At the root of a robot's turning forearm sits a crossed roller bearing, 100 × 150 × 20. Your part holds its outer ring in place and keeps grease in and overspray out.

Count distances forward from the bearing's front face. The fixed collar round the bearing has a 150 mm bore, is 183 mm outside and ends at 3 mm; it offers six M6 threads on a 168 mm circle. The turning hub is 120 mm across, ground, up to 25 mm, then steps out to 142 mm until 39 mm. A lip seal of 120 × 140 × 12 is to run on the ground part.

With the arm pointing down, 47 kg pulls forward on the bearing, and up to 1,200 N in a hard stop. The part slides onto the hub from the bearing end, before the bearing goes on. The booth is washed with solvent. Annual need: 300.

Every surface is round, so I turn it from 6061 and paint it.

To be sure that the bearing is clamped, the part must touch the ring and not the collar. A 149.9 mm spigot, 3.2 mm long, lands on the outer ring, and the flange then stands 0.2 mm off the collar. Six M6 screws pull across that gap; 1,200 N is only 200 N each.

Left empty, that gap would be open to the outside and lead past the spigot to the bearing, so solvent would get in and grease out. At assembly the back of the flange, which is masked from the paint, therefore gets an unbroken ring of solvent-proof liquid gasket, fit for a 0.2 mm gap, between the spigot and the screw holes. It is free of silicone, which would crater the paint that the robot sprays. None may get on the spigot's end or the bearing: a 1 mm bead, laid midway, spreads to about 4 mm of the 5.7 mm there.

The seal sits in a 140 mm bore against a lip at 17 mm. That lip is bored to 124 mm: it passes over the 120 mm hub with 2 mm all round, though not over the hub's step, which is why the part goes on from behind.

I let the front reach to 33 mm and recess it to 146 mm, so the hub's 142 mm step turns inside it. Spray then has to turn two corners through 2 mm gaps before it meets the seal. The outside is 186 mm, which leaves 3.5 mm outside the counterbores, where the screw heads lie flush.

CAD program (CadQuery, mm):

```python
"""Nose cap. z runs forward along the forearm's axis, and the bearing's front face is at z = 475."""

import cadquery as cq

EDGE = 0.5  # chamfer on turned corners, and round milled faces that a hand meets
SLIP = 0.04  # gap on each side between the spigot and the 150 mm bore
CLAMP_GAP = 0.2  # a retainer ring lands on its bearing, and stands this far off its housing; liquid gasket seals the gap
CLEARANCE = 6.6  # M6
COUNTERBORE = 11  # M6

COLLAR_END = 478
NOSE_END = 508
ROOT_SEAL_Z = 492

SPIGOT = 150 - 2 * SLIP
FLANGE_Z = COLLAR_END + CLAMP_GAP

# (diameter, z) corners of the turned profile
outside = [
    (SPIGOT - 2 * EDGE, 475),
    (SPIGOT, 475 + EDGE),
    (SPIGOT, FLANGE_Z),
    (186 - 2 * EDGE, FLANGE_Z),
    (186, FLANGE_Z + EDGE),
    (186, NOSE_END - EDGE),
    (186 - 2 * EDGE, NOSE_END),
]
inside = [
    (140 + 2 * EDGE, 475),
    (140, 475 + EDGE),
    (140, ROOT_SEAL_Z),
    (124 + 2 * EDGE, ROOT_SEAL_Z),
    (124, ROOT_SEAL_Z + EDGE),
    (124, 498 - EDGE),
    (124 + 2 * EDGE, 498),
    (146, 498),
    (146, NOSE_END - EDGE),
    (146 + 2 * EDGE, NOSE_END),
]

result = (
    cq.Workplane("XZ")
    .polyline([(d / 2, z) for d, z in outside + inside[::-1]])
    .close()
    .revolve(360, (0, 0), (0, 1))
    .faces(">Z")
    .workplane(origin=(0, 0, NOSE_END))
    .polarArray(84, 30, 360, 6)
    .cboreHole(CLEARANCE, COUNTERBORE, 6)
)
```
